Please design the open carrier for 25 silicon wafers, 150 mm across, 0.675 mm thick, 7 N together. It stands on its feet, or lies on one end on an elevator platform.

From the platform: first slot middle 14.53 mm, pitch 4.76 mm; aligner bars, 8 wide and 2.5 high, cross under the feet at 25 and 71.5 mm. Slot bottoms: 151 to 153.5 mm apart at the wafer's widest, 1.5 to 1.9 mm wide.

From the foot face: platform guides, 5 mm apart and 3 high, take a cross bar centred at 81.5 mm; a 25 mm roller rises centrally to 25 mm and passes both ends.

The robot needs the platform end open, 80 mm wide and 60 mm down from the mouth. Wafers lie level within 0.2 mm. An inverted twin must receive the batch.

Washed at 50 °C; isopropanol. Under 400 g. Grooves need 0.5° draft. Yearly: 50,000.

Level shelves and drafted grooves pull against each other. A core drawn straight up would slope each shelf by 1.3 mm over 150 mm. I tilt the piece 0.5° in the mould, so the carrying flank is parallel to the platform and the opposite one opens by 1°.

I injection-mould it in one piece, so no joint shifts facing slots. Polypropylene stands the wash and alcohol and gives 360 g; polycarbonate in this shape would be about 477 g.

Two 45° seats touch the rim 106 mm apart and leave the middle open for the roller, with an arch in the plain end. The platform end is an H, cut out for the robot. Its bar only locates: four pads, 0.7 mm proud of the bar, take the weight.

Notches 9 mm wide clear the aligner bars. Pins of 3 mm enter 3.7 mm holes in the twin, which allows for scatter between mouldings. Vents behind every slot drain it, and cored posts avoid thick corners that would sink.

The part in build123d (millimetres):

```python
"""Cassette on its feet: foot face at z = 0, H end toward +y with the platform face at y = 71.5; x and y start from the middle."""

from math import radians, sqrt, tan
from build123d import *

LENGTH, WIDTH, HEIGHT = 143, 176, 163
END, EDGE = LENGTH / 2, WIDTH / 2
WALL, BLEND, COVE_R = 3.5, 0.8, 1
CORE_TILT = 0.5  # the core draws this far off upright, away from the H end, so that level shelves have their draft
DRAFT, SLIDE_DRAFT = tan(radians(CORE_TILT)), tan(radians(1))
WAFER, SLOTS, PITCH, FIRST_SLOT, SLOT_W = 150, 25, 4.76, 14.53, 1.8
SLOT_Y = [END - FIRST_SLOT - n * PITCH for n in range(SLOTS)]
SLOT_X, MOUTH_X = 75.5, 76.75  # slot bottom at the knee and at the top
KNEE_Z, SEAT_X = 50.5, 49.5  # from the knee the seat runs inward at 45 degrees and ends in a step
SEAT_Z = KNEE_Z - SLOT_X + SEAT_X
WAFER_Z = KNEE_Z - SLOT_X + WAFER / sqrt(2)  # middle of a seated wafer; its lower edge stays 3 above the rail notches
TIP_X, RIB_X = 65.2, 65  # inner faces of the posts; rib tips, which reach past a wafer's flat all the way out
FLARE, RIB_BLEND, RIB_ROOT = tan(radians(3)), 0.25, 0.6
RIB_END_X, RIB_END_R = 50.5, 0.6
BEVEL, BEVEL_W = tan(radians(60)), (1.6, 1.87)  # above the vents a bevel at the rib's root holds the slot bottom to these widths
LEAD_IN = 0.4  # chamfer on the top edge of the slot bottom
VENT_ROWS, VENT_W = [(37, 73), (90, 120.5)], 3.3
RAIL_X, RAIL, FOOT_R, KNEE_R = 47, 4, 2, 4
RAIL_Z, SLOPE_Z = 19, 19.7  # where the rail's inner and outer faces turn outward
NOTCH_Y, NOTCH_W, NOTCH_H, NOTCH_ANGLE = (0, 46.5), 9, 3, 85
PARTING_Z = 8  # the rail's inner face is drafted both ways from here
PIPS, PIP_PITCH, PIP_D, PIP_H = 5, 28, 3, 0.4
POST_Z, POST_FOOT_X, POST_TOP_X, WEB_X = 147, 76.2, 78.7, 69
SIDE_X, SIDE_Y, NECK_Y = 79.5, 61.5, 65.5  # outer face and ends of the side walls, ends of the necks
GRIP_X, GRIP_Z, GRIP_H, GRIP_R, GRIP_DEPTH = 70.5, 79, 118, 5, 0.2
PAD, PAD_X, PAD_W, PADS = 0.4, 71.5, 8, [(36, 14), (139, 14)]  # datum pads: middle and height
LIFT, LIFT_X = 1, 63.5  # the H posts end above the floor, so the gate marks under them touch nothing
END_WALL, SHOULDER_Z = 4, 146
PANEL_Y = -68.2  # at the floor: the panel leans with the core
PANEL_LOW, PANEL_TOP, PANEL_TOP_X, PANEL_R = 18.5, 140, 60, 3
ARCH_R, ARCH_Z = 35.5, 33.5
H_Y, H_TOP, H_TOP_X, H_TOP_R = 67.3, 94, 45.5, 8
H_LOW, H_LOW_R = 69.5, 6
BAR_Z, BAR_W, BAR_H, BAR_ANGLE = 81.5, 4.5, 3.5, 87  # H-bar: it goes between a platform's guides and leaves the weight to the pads
CROWN_X, CROWN_W = 78.5, 2
LIP_IN, LIP_OUT = (157.5, 160.5), (159.2, 161.2)  # underside and top at the inner and at the outer edge
LIP_Z = 160  # a level that runs inside the whole flange
CLIP_X, CLIP_Y = 85, 62.5
LAND, LAND_W, LAND_L = 0.2, 4.5, 6
PIN_Y, PIN_D, PIN_H, PIN_R = 67, 3, 4, 1.3  # they enter the holes of an inverted twin
HOLE_D = 3.7  # widened to take the scatter of two mouldings
MARK_OUT, MARK_D, TICK, MARK_DEPTH = 2, 1.2, 4.5, 0.3
NICK_Y, NICK_D = (-51, 26), 1.8


def lean(x, z, draft=DRAFT):
    """The point at height z of an upright face that passes the knee at x and leans outward."""
    return x + (z - KNEE_Z) * draft, z


def rail_face(z):
    """The point at height z of the rail's inner face."""
    return RAIL_X + (abs(z - PARTING_Z) + PARTING_Z - RAIL_Z) * DRAFT, z


def inside(top):
    """The inner outline from the floor up: rail, slope, post."""
    meets_slope = (RAIL_Z + lean(TIP_X, 0)[0] - RAIL_X) / (1 - DRAFT)
    return [rail_face(0), rail_face(PARTING_Z), rail_face(RAIL_Z), lean(TIP_X, meets_slope), lean(TIP_X, top)]


def outside(x, top, draft=0):
    """The outer outline from the top down: upright at x, slope, rail."""
    rail = RAIL_X + RAIL
    return [lean(x, top, draft), (x, SLOPE_Z + x - rail), (rail, SLOPE_Z), (rail, 0)]


def strip(x, low, high, low_draft=SLIDE_DRAFT, high_draft=SLIDE_DRAFT):
    """A strip that reaches from low to high at x and narrows outward, for the side slide."""
    return [(at, low + (at - x) * low_draft) for at in (0, EDGE)] + [(at, high - (at - x) * high_draft) for at in (EDGE, 0)]


def mirrored(half):
    return half + [(-x, z) for x, z in reversed(half)]


def prism(front, plan):
    """The solid that has one outline from the front and another from above."""
    with BuildPart(mode=Mode.PRIVATE) as solid:
        with BuildSketch(Plane.XZ):
            Polygon(*front, align=None)
        extrude(amount=LENGTH, both=True)
        with BuildSketch():
            Polygon(*plan, align=None)
        extrude(amount=2 * HEIGHT, both=True, mode=Mode.INTERSECT)
    return solid.part


def slot_bottom(z):
    """The point at height z of the seat or of the slot's upright bottom."""
    return lean(SLOT_X, z, 1 if z < KNEE_Z else (MOUTH_X - SLOT_X) / (HEIGHT - KNEE_Z))


def flanks(x, z):
    """How far a slot's shelf (toward the H end) and its ceiling lie from its middle; they are SLOT_W apart at a seated wafer's widest."""
    if z == SEAT_Z:  # the seat's lower end, from which the flanks run straight to the knee
        return (SLOT_W / 2 + (SEAT_X - x) * FLARE,) * 2
    shelf = SLOT_W / 2 + (WAFER / 2 - x) * FLARE  # parallel to the datum pads from seat to mouth, so a wafer lies level
    return shelf, shelf + 2 * (z - WAFER_Z) * DRAFT  # the ribs thin upward so that the core draws


SLOT_PATH = [slot_bottom(z) for z in (SEAT_Z, KNEE_Z, HEIGHT)]
ALONG_CORE = Pos(0, 0, WAFER_Z) * Rot(CORE_TILT, 0, 0) * Pos(0, 0, -WAFER_Z)
ROOF = [lean(TIP_X, LIP_IN[1]), (CROWN_X, HEIGHT), (CROWN_X + CROWN_W / 2, HEIGHT), (EDGE, LIP_OUT[1])]
UNDER_ROOF = Plane((CROWN_X, 0, HEIGHT), z_dir=(HEIGHT - LIP_IN[1], 0, ROOF[0][0] - CROWN_X))
SOFFIT = [(EDGE, LIP_OUT[0]), lean(TIP_X, LIP_IN[0])]


def side_frame():
    """The right side wall with its rail, two posts and top flange, before the slots."""
    back, post_edge = END - PAD, [(POST_TOP_X, POST_Z), (POST_FOOT_X, 0)]
    with BuildPart(mode=Mode.PRIVATE) as side:
        # Posts: a web and a pick-up flange at each end
        add(prism(inside(POST_Z) + outside(WEB_X, POST_Z), strip(0, -END, 0, 0, 0)))
        add(prism(inside(POST_Z) + post_edge, strip(POST_TOP_X, -END, WALL - END, low_draft=0)))
        upright = [lean(TIP_X, 0), lean(TIP_X, POST_Z)]
        add(prism(upright + [(WEB_X, POST_Z), (WEB_X, 0)], strip(0, H_Y - END_WALL, back, 0, 0)))
        add(prism(upright + post_edge, strip(POST_TOP_X, back - WALL, back, high_draft=0)))
        split(bisect_by=Plane((TIP_X, 0, POST_Z), z_dir=(SLIDE_DRAFT, 0, 1)), keep=Keep.BOTTOM)
        # Foot of the H, necks, side wall and top flange
        add(prism(inside(KNEE_Z) + [(WEB_X, KNEE_Z), (WEB_X, 0)], strip(WEB_X, H_Y - END_WALL, H_Y, high_draft=0)))
        add(prism(inside(LIP_Z) + outside(WEB_X, LIP_Z), strip(WEB_X, -NECK_Y, NECK_Y)))
        add(prism(inside(LIP_Z) + outside(SIDE_X, LIP_Z, DRAFT), strip(SIDE_X, -SIDE_Y, SIDE_Y)))
        add(prism(ROOF + SOFFIT, [(0, -back), (CLIP_X, -back), (EDGE, -CLIP_Y), (EDGE, CLIP_Y), (CLIP_X, back), (0, back)]))
        fillet(side.edges().filter_by(Axis.Y).group_by(Axis.Z)[0].sort_by(Axis.X)[0], FOOT_R)
        fillet(side.edges().sort_by_distance((SIDE_X, 0, KNEE_Z))[0], KNEE_R)
        fillet(side.edges().sort_by_distance((RAIL_X, 0, PARTING_Z))[1:], BLEND)
    return side.part


def wall_section(face, low=0, high=POST_Z):
    """The (y, z) section of an end wall, drafted inside for the core; the plain end leans with the core."""
    inward, leaning = (-1, 0) if face > 0 else (1, DRAFT)
    outer = [(face - z * leaning, z) for z in (low, high)]
    return [outer[0], *[(y + inward * (END_WALL - z * DRAFT), z) for y, z in outer], outer[1]]


def end_wall(outline, face):
    with BuildPart(mode=Mode.PRIVATE) as wall:
        with BuildSketch(Plane.YZ):
            Polygon(*wall_section(face), align=None)
        extrude(amount=EDGE, both=True)
        extrude(Plane.XZ * outline, amount=END, both=True, mode=Mode.INTERSECT)
        inner, outer = wall.faces().sort_by(SortBy.AREA)[-2:].sort_by_distance((0, 0, 0))
        rim = outer.edges() + inner.edges().filter_by_position(Axis.Z, BAR_Z, POST_Z)
        fillet(rim, BLEND)
    return wall.part


SHOULDER = [(WEB_X - BLEND, SHOULDER_Z), lean(TIP_X + BLEND / 4, SHOULDER_Z)]


def plain_end():
    """The sunk panel, with a lowered top edge and an arch that clears an aligner's roller."""
    with BuildSketch(mode=Mode.PRIVATE) as outline:
        Polygon(*mirrored([rail_face(PANEL_LOW), (RAIL_X + BLEND, PARTING_Z), (RAIL_X + RAIL - BLEND, PARTING_Z), (RAIL_X + RAIL - BLEND, RAIL_Z),
                           (WEB_X - BLEND, RAIL_Z + WEB_X - RAIL_X - RAIL), *SHOULDER, (PANEL_TOP_X, PANEL_TOP)]), align=None)
        fillet(outline.vertices().sort_by_distance((0, RAIL_Z, 0))[:2], PANEL_R)
        with Locations((0, ARCH_Z - ARCH_R)):
            Circle(ARCH_R, mode=Mode.SUBTRACT)
    return end_wall(outline.sketch, PANEL_Y)


def h_end():
    """The web of the H, cut out above for a robot's blade."""
    with BuildSketch(mode=Mode.PRIVATE) as outline:
        Polygon(*mirrored([rail_face(H_LOW), rail_face(PARTING_Z), (WEB_X - BLEND, PARTING_Z), *SHOULDER, (H_TOP_X, H_TOP)]), align=None)
        for z, radius in ((H_LOW, H_LOW_R), (H_TOP, H_TOP_R)):
            fillet(outline.vertices().sort_by_distance((0, z, 0))[:2], radius)
    return end_wall(outline.sketch, H_Y)


def coves():
    """The four blends that run up between the right posts and the faces of the end walls."""
    slope = RAIL_Z + TIP_X - RAIL_X - 1.5 * COVE_R
    with BuildPart(mode=Mode.PRIVATE) as blends:
        for face, inner, way, low in ((PANEL_Y, 0, -1, slope), (PANEL_Y, 1, 1, slope), (H_Y, 1, -1, slope), (H_Y, 0, 1, LIFT)):
            section = wall_section(face, low, PANEL_TOP)
            foot, head = (Vector(lean(TIP_X, z)[0], y, z) for y, z in (section[inner], section[3 - inner]))
            with BuildSketch(Plane(foot)):
                Rectangle(2 * COVE_R, 2 * COVE_R)
                with Locations((-COVE_R, way * COVE_R)):
                    Circle(COVE_R, mode=Mode.SUBTRACT)
            extrude(amount=(head - foot).length, dir=(head - foot).normalized())
    return blends.part


def root_bevel():
    """The wedge between a slot's bottom and its ceiling, from the upper vent to the mouth."""
    corners = []
    for z, width in zip((VENT_ROWS[1][1] - BLEND, HEIGHT), BEVEL_W):
        x = slot_bottom(z)[0]
        toe = flanks(x, z)[0] - width
        corners += [(x + RIB_ROOT, toe + RIB_ROOT * BEVEL, z), (x + RIB_ROOT, toe - BLEND * BEVEL, z), (x - BLEND, toe - BLEND * BEVEL, z)]
    return ConvexPolyhedron(corners, mode=Mode.PRIVATE).split(UNDER_ROOF)


def rib():
    """The divider on the H side of a slot at y = 0: it runs up the seat and the wall, and tapers to a round tip."""
    with BuildPart(mode=Mode.PRIVATE) as divider:
        for (x, z), tip in zip(SLOT_PATH, (SEAT_X - SLOT_X + RIB_X, RIB_X, lean(RIB_X, HEIGHT)[0])):
            root, nose = x + RIB_ROOT, tip + (PITCH - sum(flanks(tip, z))) / 2
            with BuildSketch(Plane.XY.offset(z)):
                with BuildLine():
                    sides = Polyline(*[(at, flanks(at, z)[0]) for at in (nose, root)], *[(at, PITCH - flanks(at, z)[1]) for at in (root, nose)])
                    TangentArc(sides @ 1, sides @ 0, tangent=sides % 1)
                make_face()
        loft(ruled=True)
        split(bisect_by=Plane((RIB_END_X, 0, SEAT_Z), z_dir=(1, 0, -SLIDE_DRAFT)))
        fillet(divider.faces().sort_by(Axis.X)[0].edges().sort_by(Axis.Z)[1:], RIB_END_R)
        split(bisect_by=UNDER_ROOF)
        fillet(divider.faces().sort_by(Axis.Z)[-1].edges().sort_by(Axis.X)[:-1], RIB_BLEND)
    return divider.part


def vent_outline():
    """The two rows from the front: they are open as far in as the wafer's way, and follow its rim round the knee."""
    with BuildSketch(Plane.XZ, mode=Mode.PRIVATE) as rows:
        for low, high in VENT_ROWS:
            Polygon(*strip(SIDE_X, low, high, -SLIDE_DRAFT, -SLIDE_DRAFT), align=None)
        with Locations((0, WAFER_Z + HEIGHT / 2)):
            SlotCenterToCenter(HEIGHT, 2 * SLOT_X, rotation=90, mode=Mode.SUBTRACT)
    return rows.sketch


def vents():
    """The two openings behind one slot; they widen outward."""
    with BuildPart(mode=Mode.PRIVATE) as openings:
        with BuildSketch(ALONG_CORE):
            Polygon(*strip(SIDE_X, -VENT_W / 2, VENT_W / 2, -SLIDE_DRAFT, -SLIDE_DRAFT), align=None)
        extrude(amount=HEIGHT)
        extrude(vent_outline(), amount=PITCH, both=True, mode=Mode.INTERSECT)
    return openings.part


def side_wall():
    """The right side with its small features."""
    bevel = root_bevel()
    eave = Vector(EDGE - ROOF[2][0], 0, LIP_OUT[1] - HEIGHT).normalized()
    outer_slope = Plane((ROOF[2][0], 0, HEIGHT), x_dir=eave, z_dir=eave.cross(Vector(0, 1, 0)))
    with BuildPart(mode=Mode.PRIVATE) as side:
        add([side_frame(), coves()])
        # Lifted foot of the H post
        add(prism([(RAIL_X + 2 * RAIL, 0), (EDGE, 0), (EDGE, LIFT), (LIFT_X, LIFT)], strip(0, 0, END, 0, 0)), mode=Mode.SUBTRACT)
        # Locating notches and pips on the rail
        with BuildSketch(Plane.YZ):
            with Locations([(y, NOTCH_H / 2) for y in NOTCH_Y]):
                Trapezoid(NOTCH_W, NOTCH_H, NOTCH_ANGLE)
        extrude(amount=EDGE, mode=Mode.SUBTRACT)
        with Locations(Plane.YZ.offset(rail_face(PARTING_Z)[0])), Locations((0, PARTING_Z)), GridLocations(PIP_PITCH, 0, PIPS, 1):
            Cone(PIP_D / 4, PIP_D / 2, 2 * PIP_H)
        # Gripper relief on the plain end, datum pads on the H end
        with BuildSketch(Plane.XZ.offset(END)):
            with Locations((GRIP_X, GRIP_Z)):
                RectangleRounded(EDGE - GRIP_X, GRIP_H, GRIP_R, align=(Align.MIN, Align.CENTER))
        extrude(amount=-GRIP_DEPTH, mode=Mode.SUBTRACT)
        for z, height in PADS:
            with Locations((PAD_X, END - PAD / 2, z)):
                Box(PAD_W, PAD, height)
        # Raised lands at the flange's ends, on which an inverted twin sits
        land = [(WEB_X, LIP_Z), (CROWN_X - LAND_W / 2, HEIGHT + LAND), (CROWN_X + LAND_W / 2, HEIGHT + LAND), (CLIP_X, LIP_OUT[1] + LAND)]
        add([prism(land, strip(0, y - LAND_L / 2, y + LAND_L / 2, 0, 0)) for y in (-PIN_Y, PIN_Y)])
        with BuildSketch(outer_slope):
            with Locations([(MARK_OUT, y) for y in SLOT_Y[1::2]]):
                Circle(MARK_D / 2)
            with Locations([(MARK_OUT + MARK_D, y) for y in SLOT_Y[9::10]]):
                SlotOverall(TICK, MARK_D)
        extrude(amount=-MARK_DEPTH, mode=Mode.SUBTRACT)
        # Raised seat, and one pocket for all the slots that ends inside the first and the last rib
        seat = [slot_bottom(SEAT_Z), slot_bottom(SEAT_Z + WEB_X - BLEND - SEAT_X)]
        add(prism(seat + [(x - BLEND, z - RAIL - BLEND) for x, z in reversed(seat)], strip(0, -NECK_Y, NECK_Y, 0, 0)))
        pocket = SLOT_PATH[:2] + [slot_bottom(HEIGHT - 3 * LEAD_IN), (MOUTH_X + LEAD_IN, HEIGHT), (SEAT_X, HEIGHT)]
        reach = ALONG_CORE * prism(mirrored([(EDGE, 0), (EDGE, 2 * HEIGHT)]), strip(0, SLOT_Y[-1] - PITCH / 2, SLOT_Y[0] + PITCH / 2, 0, 0))
        add(prism(pocket, strip(0, -END, END)) & reach, mode=Mode.SUBTRACT)
        with Locations([(0, y) for y in SLOT_Y]):
            add(bevel)
    return side.part


dividers, openings = ([right, mirror(right, Plane.YZ)] for right in (rib(), vents()))
with BuildPart() as cassette:
    add(side_wall())
    mirror(about=Plane.YZ)
    # Ends and H-bar
    add([plain_end(), h_end()])
    with BuildSketch(Plane((0, H_Y, BAR_Z), x_dir=(0, 0, -1), z_dir=(1, 0, 0))) as bar:
        Trapezoid(BAR_W, BAR_H, BAR_ANGLE, align=(Align.CENTER, Align.MIN))
        fillet(bar.vertices().group_by(Axis.Y)[-1], BLEND)
    extrude(amount=WEB_X - BLEND, both=True)
    # Transfer pins on the right, holes on the left, nicks in both edges
    with Locations([(CROWN_X, y, HEIGHT + LAND + PIN_H / 2) for y in (-PIN_Y, PIN_Y)]):
        Cone(PIN_D / 2, PIN_D / 2 - PIN_H * SLIDE_DRAFT, PIN_H)
    fillet(cassette.edges().group_by(Axis.Z)[-1], PIN_R)
    with BuildSketch(Plane.XY.offset(HEIGHT + LAND)):
        with Locations([(-CROWN_X, y) for y in (-PIN_Y, PIN_Y)]):
            Circle(HOLE_D / 2)
    extrude(amount=HEIGHT - LIP_IN[0], dir=(0, 0, -1), taper=2 * CORE_TILT, mode=Mode.SUBTRACT)
    with Locations([(side * EDGE, side * y, LIP_Z) for side in (-1, 1) for y in NICK_Y]):
        Hole(NICK_D / 2, WALL)
    # A rib on either side of every slot and the vents behind it, on both walls
    with Locations([(0, y) for y in SLOT_Y + [SLOT_Y[-1] - PITCH]]):
        add(dividers)
    with Locations([(0, y) for y in SLOT_Y]):
        add(openings, mode=Mode.SUBTRACT)

result = cassette.part
```
